One half of the insulating housing of a 16 A, 500 V fuse disconnector; 300,000 a year. From the rail's face (X 0), mid-height (Y 0) and the seam (Z 0), it may be 8.9 mm wide. It hooks on a 35 mm rail with 1 mm lips and shows a 45 mm front beyond X 39.

It holds a fuse carrier, lightly caught at both ends of its swing, on a 6.8 mm stub at X 41, Y -7.2, and two 0.8 mm copper clips with their backs at X 16.4, centred at Y 13 and -17.6. Terminal screws lie along X at Y ±31.7, with 6.7 mm heads and 8 mm flanges that must stay captive. Each draws a steel cage, 11 mm wide across the seam and 7.2 mm long in Y, 6.9 mm forward from X 7.7 to clamp a wire of up to 25 mm2, which enters from the housing's end; a skirt on the cage shuts the wire mouth behind its rising floor. With the carrier shut, its 10 x 38 mm cartridge stands at X 29.8, from Y -23.1 to 14.9. A rail latch 3.6 mm thick slides along Y behind X -0.6.

The other half is joined by 2 mm rivets at X 4.8, Y ±24.3 and X 33.2, Y 24.3, and by its own 3.1 mm post at X 33.2, Y -24.3. Fingers must reach nothing live, and the seam must not become a short path for leakage.

The inner pockets open toward the seam, so this is an injection moulding in flame-retardant PA6, drawn across the width with 0.5 degrees of draft. The side is 8.75 mm from the seam and its wall mostly 1.25 to 1.55 mm thick. A shallow 0.3 mm recess leaves air between neighbouring poles.

Three tubes, 4 mm across, rise 5.4 mm over the seam. They locate the other half and sleeve the rivets in plastic. Laps rise 3.5 mm beside both terminals and under the nose, and 2.5 mm along the roof, so leakage has to climb over them.

Each screw well is 7 mm wide above a wider room for the flange, which therefore cannot leave. The stub turns in a 7.05 mm hole. Two ramped ribs under it give the carrier a light catch at each end of its swing. Behind the rail, a fixed hook reaches 1.4 mm over the upper lip.

The part in FreeCAD (millimetres):

```python
"""Right shell. Three tubes locate the left shell and sleeve the rivets across the seam"""

import math
import FreeCAD as App
import Part
from FreeCAD import Vector

DRAFT, PLAY = 0.5, 0.2
SIDE, INSIDE, WALL, EDGE_R = 8.75, 7.2, 1.4, 0.45
END, SHOULDER, SHOULDER_END, NOSE, BACK = 40.2, 39, 39.4, 22.5, -5.5
RAIL, RAIL_SLOT, RAIL_REACH = 35.3 / 2, 1.2, 1.4
NOTCH, BROW, CHIN = (49.3, 8.3), (54.6, 19.5), 52
PIVOT = (41, -7.2)
PIVOT_D = 7
CEILING, LEAD_IN = NOSE - WALL, 2  # the ceiling's front arc lies so far ahead of the pivot, and presses a proud cartridge home
CEILING_R = CEILING - PIVOT[1]
PANEL, PANEL_BACK, PANEL_FRONT, GRIP = SIDE - 0.3, 8.5, 34.4, SIDE - 1.3
GROOVE_W, GROOVE_DEEP, GROOVE_PITCH, GROOVE_IN, GROOVE_DOWN = 1.4, 0.45, 3.1, 3.3, 3.5
END_GROOVES, NOSE_GROOVES = 29.6, 44.7
GANG_X, GANG_Y, GANG_L, GANG_W, GANG_FLOOR = 26.4, 26.3, 6.6, 1.8, 6.5
RIVET_BACK, RIVET_FRONT, RIVET_Y, RIVET_WELL, RIVET_PAD = 4.8, 33.2, 24.3, 5.2, 9.2
WELLS = [(x, y) for x in (RIVET_BACK, RIVET_FRONT) for y in (RIVET_Y, -RIVET_Y)]
*RIVETS, POST = WELLS  # beside the live lower cap, a staked plastic post takes the place of a rivet
RIVET_D = 2
RIVET_SEAT = 6.4
POST_D = 3.1
POST_ROOT = 5.5
TUBE_D, TUBE_END, BOSS_END = 4, 5.4, 4.8
SCREW_Y, WELL_D, WELL_RING, RING_DEEP, COLLAR_H = 31.7, 7, 8.7, 0.4, 1.3
BAR_W, BAR_PITCH, BAR_START = 1.8, 3.2, 5.4
SIDE_RIBS, SIDE_RIB_FOOT, SIDE_RIB_H = [(18.4, 8), (22.6, 8), (26.4, 1.6)], -8, 0.5
HOOK = RAIL - RAIL_REACH
SHOULDER_LINE = [(SHOULDER, NOSE, 0.4), (SHOULDER, SHOULDER_END, 0.8), (35, SHOULDER_END, 8), (27, END, 20)]
FOOT_LINE = [(0.6, END, 1.5), (BACK, 32.8, 1.5), (BACK, HOOK, 1), (-1.8, HOOK), (-RAIL_SLOT, HOOK + 0.3), (-RAIL_SLOT, RAIL),
             (0, RAIL), (0, -RAIL), (-2, -RAIL), (BACK, -19, 1), (BACK, -END, 2)]
NOSE_LINE = [(CHIN, -NOSE, 1), (CHIN, -14.8), (56.6, -3, 1.5), (53.2, 3.4, 15), NOTCH, BROW, (50.6, NOSE, 7)]
GRIP_LINE = [(10.4, END + 1), (11.8, 35, 2), (15.2, 32, 1), (30, 32, 1), (33.2, 35, 2), (PANEL_FRONT, END + 1)]
COLLAR_LINE = [(7.4, 5.6), (8.6, 6.8), (18.6, 6.8), (21.3, 3.6)]
RIM_NOTCH, RIM_DIMPLE, RIM_DEEP = (53.8, -11), (54.9, 0.7), 0.75
LAP_H = 3.5
ROOF_LAP = (31, 46)
ROOF_LAP_T = 0.65
ROOF_LAP_H = 2.5
FRONT_LAP = [(18.2, 37.5), (38, 37.5), (38, 38.4), (18.2, 38.4)]
BACK_LAP = [(8.4, 38.55), (8.4, 39.45), (0.6, 39.45, 2), (0.6, 33), (1.5, 33), (1.5, 38.55, 1.1)]
BACK_LAP_WALL, CHIN_LAP, CHIN_LAP_T, CHIN_WALL = (-0.5, 2.5, 32), (34.9, 42.8), 0.95, 1.8
CONTACT_T, TAIL_X, TAIL_W, TAIL_END = 0.8, 16.4, 7.2, 38
CAGE_T = 1.5
CAGE_W = 8
CAGE_L = 7.2
CAGE_R = 0.75
CAGE_FLOOR = 9.2
POCKET_IN, POCKET_OUT = SCREW_Y - CAGE_L / 2 - PLAY, SCREW_Y + CAGE_L / 2 + PLAY
POCKET_BACK, POCKET_SIDE = CAGE_FLOOR - CAGE_T - 0.05, CAGE_W / 2 + CAGE_T + PLAY
SKIRT_SLOT = POCKET_OUT + CAGE_R + CAGE_T
PARTITION, MOUTH_FRONT, MOUTH_W, LEDGE = 25.9, 18.6, 9.6, 3
THROAT_W, THROAT_END = 7.2, END + 0.4  # passes 25 mm2, and stops the tip of an IEC 60529 test finger short of the skirt
PLATE_T = 0.8
PLATE_X = TAIL_X + CONTACT_T
SCREW_L = 14.5
FLANGE_D = 8
FLANGE_H = 0.9
KEEPER = PLATE_X + PLATE_T + SCREW_L + FLANGE_H + 0.3  # the rib that keeps the screw captive
FUSE_L = 38
FUSE_X = 29.8
FUSE_FOOT = -23.1
UPPER_JAW = 13
LOWER_JAW = 17.6
JAW_W = 5.6
CLEAT = 18.8
FUSE_STOP = FUSE_FOOT + FUSE_L + 1.7
GUIDE_LINE = [(37.7, FUSE_STOP), (37.7, 23.1), (36.1, 23.1, 0.5), (36.1, 26), (30.2, 26), (30.2, 21.3, 0.6), (25.9, 19.3, 0.6), (25.9, 26), (24.5, 26), (24.5, FUSE_STOP, 0.5)]
SPRING_D = 1
SHUT_RIB = [(43.3, -22), (48.6, -22), (48.6, -18.75, 0.3), (45.2, -19.6, 0.6)]
OPEN_RIB, OPEN_RIB_IN = [(33.5, -22), (38, -22), (38, -21.1), (34.1, -18.35, 0.25), (33.5, -18.7)], 3.9  # it leaves the middle to the cartridge
LATCH_X = -0.6
LATCH_T = 3.6
LATCH_SIDE = 6.8
LATCH_HEAD = -20.4
LATCH_STROKE = 2.2
STEM = 2.3
COIL_D = 3.4
COIL_L = 12
COIL_SEAT = (LATCH_X - LATCH_T / 2, LATCH_HEAD - COIL_L, -STEM - PLAY - COIL_D / 2)
ORIGIN, UP = Vector(0, 0, 0), Vector(0, 0, 1)


def outline(corners, z, inset=0):
    """The edges of a closed outline through (x, y) or (x, y, corner radius), counterclockwise, drawn in by inset."""
    points = [Vector(c[0], c[1], z) for c in corners]
    arcs = []
    for i, (x, y, *radius) in enumerate(corners):
        corner = points[i]
        a = UP.cross(corner - points[i - 1]).normalize()  # square to the sides that meet here, pointing inward
        b = UP.cross(points[(i + 1) % len(points)] - corner).normalize()
        mitre = (a + b) * (1 / (1 + a.dot(b)))
        if radius:
            r = math.copysign(radius[0], a.cross(b).z)
            centre = corner + mitre * r
            arcs.append([centre + n * (inset - r) for n in (a, (a + b).normalize(), b)])
        else:
            arcs.append([corner + mitre * inset])
    edges = []
    for before, arc in zip(arcs[-1:] + arcs, arcs):
        edges.append(Part.makeLine(before[-1], arc[0]))
        if len(arc) > 1:
            edges.append(Part.Arc(*arc).toShape())
    return edges


def box(x0, x1, y0, y1, *radius):
    return [(x0, y0, *radius), (x1, y0, *radius), (x1, y1, *radius), (x0, y1, *radius)]


def oblong(x, y, length, width, *radius):
    return box(x - length / 2, x + length / 2, y - width / 2, y + width / 2, *radius)


def flipped(corners):
    """The same corners mirrored about the first axis, in the order that carries an outline on."""
    return [(x, -y, *radius) for x, y, *radius in reversed(corners)]


def prism(corners, start, end, angle=DRAFT, lead=0):
    """A drafted extrusion of a list of corners: full size at start, narrowing toward end. It begins by lead before start."""
    slope = math.tan(math.radians(angle))
    foot = outline(corners, start - math.copysign(lead, end - start), -lead * slope)
    head = outline(corners, end, abs(end - start) * slope)
    faces = [Part.Face(Part.Wire(foot)), Part.Face(Part.Wire(head))]
    for low, high in zip(foot, head):
        a, b = [v.Point for v in low.Vertexes]
        c, d = [v.Point for v in high.Vertexes]
        if isinstance(low.Curve, Part.Circle):
            sweep = math.degrees(low.LastParameter - low.FirstParameter)
            faces.append(Part.makeLine(a, c).revolve(low.Curve.Center, low.Curve.Axis, sweep))
        else:
            faces.append(Part.Face(Part.makePolygon([a, b, d, c, a])))
    return Part.makeSolid(Part.makeShell(faces))


def cone(centre, radius, top_radius, low, high):
    """An upright cone, its seam turned to where the walls hide it"""
    base = Vector(centre[0], centre[1], low)
    return Part.makeCone(radius, top_radius, high - low, base).rotated(base, UP, math.copysign(60, centre[1]))


def pin(centre, diameter, start, end, angle=DRAFT):
    """A drafted disc: full size at start, narrowing toward end."""
    tip = diameter / 2 - abs(end - start) * math.tan(math.radians(angle))
    (low, radius), (high, top_radius) = sorted([(start, diameter / 2), (end, tip)])
    return cone(centre, radius, top_radius, low, high)


def shell_skin():
    """The outside that both shells share, still solid."""
    panel = prism(box(PANEL_BACK, PANEL_FRONT, -END - 1, END + 1), SIDE + 1, PANEL)
    panel = panel.cut([pin(well, RIVET_PAD, SIDE + 1, PANEL, -DRAFT) for well in WELLS])

    collar = prism((COLLAR_LINE + flipped(COLLAR_LINE))[::-1], END - 0.2, END + COLLAR_H + 0.8, 30)
    collar = collar.rotated(ORIGIN, Vector(1, 0, 0), -90)
    collar = collar.common(prism(box(0, SHOULDER, END - 1, END + COLLAR_H), 0, SIDE))

    # drawn too long at both ends, then trimmed to the seam and the side
    skin = prism(SHOULDER_LINE + FOOT_LINE + flipped(SHOULDER_LINE) + NOSE_LINE, 0, SIDE + 1, DRAFT, 1)
    skin = skin.common(Part.makeBox(80, 100, SIDE, Vector(-15, -50, 0))).Solids[0]
    skin = skin.makeFillet(EDGE_R, [e for e in skin.Edges if e.CenterOfMass.z > SIDE - 0.01])
    skin = skin.cut(panel)  # air gap between neighbouring poles
    skin = skin.multiFuse([collar, collar.mirror(ORIGIN, Vector(0, 1, 0))])

    cuts = []
    for end in (list, flipped):  # grip recess and the slot for a ganging clip
        cuts.append(prism(end(GRIP_LINE), SIDE + 1, GRIP))
        cuts.append(prism(end(oblong(GANG_X, GANG_Y, GANG_L + 1.2, GANG_W + 1.2, 0.6)), SIDE + 1, PANEL - 0.3))
        cuts.append(prism(end(oblong(GANG_X, GANG_Y, GANG_L, GANG_W, 0.3)), SIDE, GANG_FLOOR))
    cuts.append(prism(oblong(*RIM_NOTCH, 4.4, 1.4, 0.3), SIDE + 1, SIDE - RIM_DEEP))
    cuts.append(pin(RIM_DIMPLE, 1.8, SIDE + 1, SIDE - RIM_DEEP))
    for middle, y, fall, face, ends in ((END_GROOVES, END - 0.25, 0.1, GRIP, (list, flipped)), (NOSE_GROOVES, NOSE, 0, SIDE, (list,))):
        for step in (-GROOVE_PITCH, 0, GROOVE_PITCH):
            x0, x1 = middle + step - GROOVE_W / 2, middle + step + GROOVE_W / 2
            for end in ends:
                cuts.append(prism(end(box(x0, x1, y - fall * step - GROOVE_DEEP, y + 2)), SIDE, GROOVE_IN))
                cuts.append(prism(end(box(x0, x1, y - GROOVE_DOWN, y + 2, 0.6)), SIDE, face - GROOVE_DEEP))
    cuts += [pin(well, RIVET_WELL, SIDE, RIVET_SEAT) for well in WELLS]
    return skin.cut(cuts).removeSplitter()


def ceiling(more=0):
    """The round that the cartridge's rim runs in, drawn out toward the mouth"""
    x, y = PIVOT
    radius = CEILING_R + more
    left, right, top = x - radius, x + LEAD_IN + radius, y + radius
    return [(left, y - 1), (right, y - 1), (right, top, radius), (left, top, radius)]


def chamber():
    """The fuse chamber, with the seats of contacts and backing springs"""
    seat, wire, groove, window = TAIL_X - 0.1, TAIL_X - SPRING_D - PLAY, SPRING_D / 2 + PLAY, BROW[0] + 5
    wall_back, wall_front, wall_end = BACK_LAP_WALL
    lead = LAP_H + 1  # past the seam, to trim the laps that stand on the chamber's rim
    roof = CEILING + 1  # the ceiling is cut to its round below

    def half(y, wall, sill):
        inner, outer, low, high = y - JAW_W / 2, y + JAW_W / 2, y - groove, y + groove
        front = [(SHOULDER - wall, sill), (SHOULDER - wall, PARTITION, 0.5), (RIVET_FRONT + 1.2, PARTITION), (RIVET_FRONT + 1.2, RIVET_Y),
                 (RIVET_FRONT - 1.2, RIVET_Y), (RIVET_FRONT - 1.2, PARTITION)]
        cleats = [(seat, PARTITION), (seat, outer + WALL), (CLEAT, outer + WALL, 0.4), (CLEAT, outer + PLAY, 0.4), (seat, outer + PLAY),
                  (seat, inner - PLAY), (seat + 0.7, inner - PLAY), (seat + 0.7, inner - WALL, 0.4)]
        behind = [(seat - WALL, inner - WALL, 0.8), (wire - 1.2, low - 1, 1), (wire - 1.2, high + 1, 1), (seat - WALL, outer, 1), (seat - WALL, PARTITION, 0.6),
                  (RIVET_BACK + 3, PARTITION), (RIVET_BACK + WALL, RIVET_Y), (RIVET_BACK, RIVET_Y + 1.2), (POCKET_BACK - 2, POCKET_IN, 1),
                  (POCKET_BACK - 2, SKIRT_SLOT), (wall_front, SKIRT_SLOT, 0.5), (wall_front, wall_end, 0.6)]
        return front + cleats + behind

    foot = [(wall_back, wall_end, 0.6), (wall_back, 36.6, 0.5), (BACK + WALL, 32.3, 0.6), (BACK + WALL, RAIL + WALL, 0.6), (WALL, RAIL + WALL, 1),
            (WALL, -RAIL - WALL, 0.4), (LATCH_X + 1.5, -RAIL - WALL), (LATCH_X + 1.5, -wall_end, 0.6)]
    section = (half(UPPER_JAW, WALL, roof) + foot + flipped(half(LOWER_JAW, CHIN_WALL, NOSE - CHIN_WALL))
               + [(window, CHIN_WALL - NOSE), (window, roof)])
    brow = prism(box(SHOULDER - 2, window + 1, NOTCH[1], NOSE), 0, INSIDE, -DRAFT, lead)
    guide = prism(GUIDE_LINE, 0, INSIDE, -DRAFT, lead)  # curved guide: drives the cartridge down against the jaws' friction
    solid = brow.fuse(guide).cut(prism(ceiling(), 0, INSIDE, DRAFT, lead))
    room = prism(section, 0, INSIDE, DRAFT, lead).cut(solid)

    rooms, ribs = [], []
    for end, y in ((list, UPPER_JAW), (flipped, LOWER_JAW)):
        ribs.append(prism(end(box(GANG_X - GANG_L / 2 - 1.1, RIVET_FRONT - 1.8, GANG_Y - 2, GANG_Y, 0.4)), SIDE, GANG_FLOOR - 0.9))
        rooms.append(prism(end(box(wire, FUSE_X, y - groove, y + groove, 0.4)), 0, INSIDE + 0.4))  # groove for the backing spring
    for x, top in SIDE_RIBS:
        ribs.append(prism(box(x - 0.5, x + 0.5, SIDE_RIB_FOOT, top, 0.4), SIDE, INSIDE - SIDE_RIB_H))
    for well, root in [(rivet, BOSS_END) for rivet in RIVETS] + [(POST, POST_ROOT)]:
        ribs.append(cone(well, TUBE_D / 2 + 0.9, RIVET_WELL / 2 + WALL, root, root + INSIDE - BOSS_END + 0.1))
    ribs += [prism(SHUT_RIB, SIDE, -lead), prism(OPEN_RIB, SIDE, OPEN_RIB_IN)]  # ramped ribs that keep the carrier shut and open
    rooms.append(pin(PIVOT, PIVOT_D + 0.05, INSIDE - 1, SIDE + 1))
    return room.multiFuse(rooms).cut(ribs)


def terminal_room():
    """Cage pocket, slots for tail, pressure plate and skirt, wire mouth and coring"""
    plate_slot = POCKET_OUT + PLATE_T + 2 * PLAY
    skirt_slot = [(POCKET_BACK - 3, POCKET_OUT - PLAY), (TAIL_X + PLAY, POCKET_OUT - PLAY), (TAIL_X + PLAY, SKIRT_SLOT - 0.8), (TAIL_X - 0.6, SKIRT_SLOT - 0.8),
                  (TAIL_X - 1.4, SKIRT_SLOT), (POCKET_BACK - 3, SKIRT_SLOT)]
    pocket = prism(box(POCKET_BACK, KEEPER, POCKET_IN, POCKET_OUT, PLAY), 0, POCKET_SIDE)
    rooms = [
        prism(box(TAIL_X - 0.1, PLATE_X + 0.15, UPPER_JAW + 2, TAIL_END + PLAY), 0, TAIL_W / 2 + 0.15),
        prism(box(PLATE_X - PLAY, KEEPER - 3.4, POCKET_OUT - 1, plate_slot, 0.3), 0, TAIL_W / 2 + 0.15),
        prism(skirt_slot, 0, CAGE_W / 2),
        prism(box(CAGE_FLOOR, TAIL_X - 1, SCREW_Y, END + 2), 0, THROAT_W / 2),
        prism(box(CAGE_FLOOR + 1, TAIL_X, SCREW_Y, END + 2), 0, LEDGE),  # the tail's end rests on the ledge
        prism(box(CAGE_FLOOR, MOUTH_FRONT, THROAT_END, END + 2), 0, MOUTH_W / 2),
        prism(box(CAGE_FLOOR, KEEPER - 1, POCKET_IN + 1.3, SCREW_Y - 0.8, 0.5), 0, INSIDE),
        prism(box(KEEPER + 1.2, SHOULDER - WALL, POCKET_IN, plate_slot, 0.5), 0, GRIP - 1.2),
        prism(box(POCKET_BACK - 3, TAIL_X - 2.4, POCKET_OUT + 1, SKIRT_SLOT, 0.5), 0, GRIP - 1.2),
    ]
    for diameter, floor, top in ((FLANGE_D + 2 * PLAY, KEEPER - 2, KEEPER), (WELL_D, KEEPER - 1, SHOULDER + 1), (WELL_RING, SHOULDER - RING_DEEP, SHOULDER + 1)):
        rooms.append(Part.makeCylinder(diameter / 2, top - floor, Vector(top, SCREW_Y, 0), Vector(-1, 0, 0)))  # screw well
    return pocket.multiFuse(rooms)


def latch_guide():
    """The first step ends the latch's stroke; the second seats its spring"""
    back, front, top = LATCH_X - LATCH_T - 0.1, LATCH_X + 0.1, 1 - RAIL
    spring_side = STEM + COIL_D + 2 * PLAY
    steps = [prism(box(back, front, foot, top), 0, side) for foot, side in
             ((LATCH_HEAD - LATCH_STROKE, LATCH_SIDE + PLAY), (COIL_SEAT[1], spring_side), (-END - 1, STEM + PLAY))]
    coring = prism(box(back, front, WALL - END, COIL_SEAT[1] - WALL), 0, INSIDE)
    return coring.multiFuse(steps)


def rim_laps():
    """The laps along the roof and round the nose's lower root, still to be trimmed by the chamber"""
    (near, far), wall, sill, thick = CHIN_LAP, SHOULDER - CHIN_WALL, NOSE - CHIN_WALL, CHIN_LAP_T
    chin = [(near, sill - 1), (far, sill - 1), (far, sill + thick), (wall + thick, sill + thick),
            (wall + thick, PARTITION + thick, 0.5 + thick), (near, PARTITION + thick)]
    roof = prism(ceiling(ROOF_LAP_T), 0, ROOF_LAP_H).common(prism(box(*ROOF_LAP, 0, NOSE), 0, ROOF_LAP_H))
    return [prism(flipped(chin), 0, LAP_H), roof]


def terminal_laps():
    """The laps beside both terminals"""
    return [prism(line, 0, LAP_H) for line in (FRONT_LAP, flipped(FRONT_LAP), BACK_LAP, flipped(BACK_LAP))]


def shell_rooms():
    terminal = terminal_room()
    return chamber().multiFuse([terminal, terminal.mirror(ORIGIN, Vector(0, 1, 0)), latch_guide()]).removeSplitter()


def right_skin():
    """The right shell has three sunk bars beside each screw well. Its side mirrors the left"""
    bars = []
    for y in (SCREW_Y, -SCREW_Y):
        middle = Part.makeCylinder(BAR_START, 3, Vector(SHOULDER - 1, y, 0), Vector(1, 0, 0))
        for step in (-BAR_PITCH, 0, BAR_PITCH):
            corner = Vector(SHOULDER - RING_DEEP, y + step - BAR_W / 2, -2 * SIDE)
            bars.append(Part.makeBox(1, BAR_W, 2 * SIDE, corner).cut(middle))
    return shell_skin().mirror(ORIGIN, UP).cut(bars)


shell = right_skin().multiFuse(rim_laps())
shell = shell.cut(shell_rooms().mirror(ORIGIN, UP))
shell = shell.multiFuse([pin(rivet, TUBE_D, -TUBE_END, TUBE_END) for rivet in RIVETS] + terminal_laps())
holes = [pin(rivet, RIVET_D + 0.35, TUBE_END, -SIDE) for rivet in RIVETS]
holes.append(pin(POST, POST_D + 0.1, 0, -SIDE))
shell = shell.cut(holes)

result = shell.removeSplitter()
Part.show(result)
```
